Owners change the battery of this model plane through its belly, without tools, before every flight. You are designing the door.

Datum: middle of the rear edge of the opening in its frame, at the frame's lower face; x forward. The opening is 44 mm long and 37 mm wide, with its front corners cut off 9 mm along and 5 mm across. The frame is 2 mm thick. In each rear corner a 3 mm square lug fills the upper 1 mm, for the door to shut against. The rear bar is 2.5 mm wide; just behind it the belly steps down 2.5 mm. Tape, 24 mm wide, hinges the door at the front and needs 1.2 mm of free length.

Inside, plugs up to 5.2 mm high lie on the door from 6.8 to 17 mm each side of the middle. The pack's rear end is 25.5 mm ahead of the datum. If it comes loose, the door must hold 0.6 N. Yearly need: 30,000.

A door opened before every flight needs a latch that bends thousands of times, so the whole hatch is moulded in nylon with the latch in one piece.

The lid is 1 mm thick and lies flush in the frame against the lugs, with 0.3 mm of play at the sides and 1.2 mm in front for the tape. Two rails, 1 mm wide and 3 mm high in all, stiffen its long edges outside the plugs.

The latch is an inverted V, 8 mm wide and 1.5 mm thick (1.65 mm in its sloping rear leg), that rises 13 mm into the empty space behind the pack. Its barb lies 0.9 mm over the rear bar. Counting only the 10.7 mm rear leg, opening it strains the nylon 3 x 1.65 x 0.9 / (2 x 10.7²) = 1.9%, and the front leg shares some of that. The grip ends level with the belly's step, so grass can't catch it. A notch in the lid lets the tool form the latch.

The model, in FreeCAD:

```python
"""Hatch, in the aircraft's own frame: x forward, z up. The brief's datum is at (-15.5, 0, -24.5)."""

import FreeCAD as App
import Part
from FreeCAD import Vector

SIDES = (1, -1)  # left, right
LAND_Z = -22.5
PLATE = 1
FRAME_T = 2
HATCH_X = (-15.5, 28.5)
HATCH_HALF = 18.5
HATCH_PLAY = 0.3
HATCH_CORNER = (9, 5)
HATCH_LUG = 3
HATCH_GAP = 1.2
LATCH_W = 8
LATCH_T = 1.5
LATCH_TOP = -11.5
LATCH_LEG = -8
LATCH_LEAN = 2.3
LATCH_GRIP = -27
BARB = 1.2
BELLY_Z = LAND_Z - FRAME_T


def block(x, y, z):
    """A box between pairs of x, y and z."""
    return Part.makeBox(abs(x[1] - x[0]), abs(y[1] - y[0]), abs(z[1] - z[0]), Vector(min(x), min(y), min(z)))


def prism(corners, along):
    points = [Vector(*c) for c in corners]
    return Part.Face(Part.makePolygon(points + points[:1])).extrude(Vector(*along))


def hatch_outline(x, half, corner):
    """Corners of the hatch, its frame or its opening, seen from below."""
    left = [(x[0], half), (x[1] - corner[0], half), (x[1], half - corner[1])]
    return [(u, -v) for u, v in left] + left[::-1]


LATCH_X, HATCH_FRONT = HATCH_X[0] + HATCH_PLAY, HATCH_X[1] - HATCH_GAP


def latch_outline():
    """A sprung V with a barb over the frame's rear bar, and a grip that the step of the belly guards."""
    hook, top, t = LAND_Z + HATCH_PLAY, LATCH_TOP, LATCH_T
    knee = LATCH_X + LATCH_LEAN
    return [(LATCH_LEG, BELLY_Z), (LATCH_LEG - 0.2, top), (knee, top), (LATCH_X + 0.4, hook + 2.2), (LATCH_X - BARB, hook + 0.3), (LATCH_X - BARB, hook), (LATCH_X, hook),
            (LATCH_X, LATCH_GRIP), (LATCH_X + t, LATCH_GRIP), (LATCH_X + t + 0.1, hook), (knee + t - 0.15, top - t), (LATCH_LEG - 0.2 - t, top - t), (LATCH_LEG - t, BELLY_Z)]


half, rail = HATCH_HALF - HATCH_PLAY, (HATCH_X[0] + HATCH_LUG + 1, HATCH_FRONT - HATCH_CORNER[0] - 1)
lid = prism([(x, y, BELLY_Z) for x, y in hatch_outline((LATCH_X, HATCH_FRONT), half, HATCH_CORNER)], (0, 0, PLATE))
lid = lid.makeFillet(1, [e for e in lid.Edges if e.BoundBox.ZLength > PLATE / 2])
notch = LATCH_LEG - LATCH_T
lid = lid.cut(block((notch - 10, notch), (-LATCH_W / 2 - 1.2, LATCH_W / 2 + 1.2), (BELLY_Z, BELLY_Z + PLATE)))
rails = [block(rail, (s * (half - PLATE), s * half), (BELLY_Z, BELLY_Z + FRAME_T + PLATE)) for s in SIDES]  # stiffening rails
latch = prism([(x, -LATCH_W / 2, z) for x, z in latch_outline()], (0, LATCH_W, 0))

result = lid.multiFuse(rails + [latch]).removeSplitter()
Part.show(result)
```
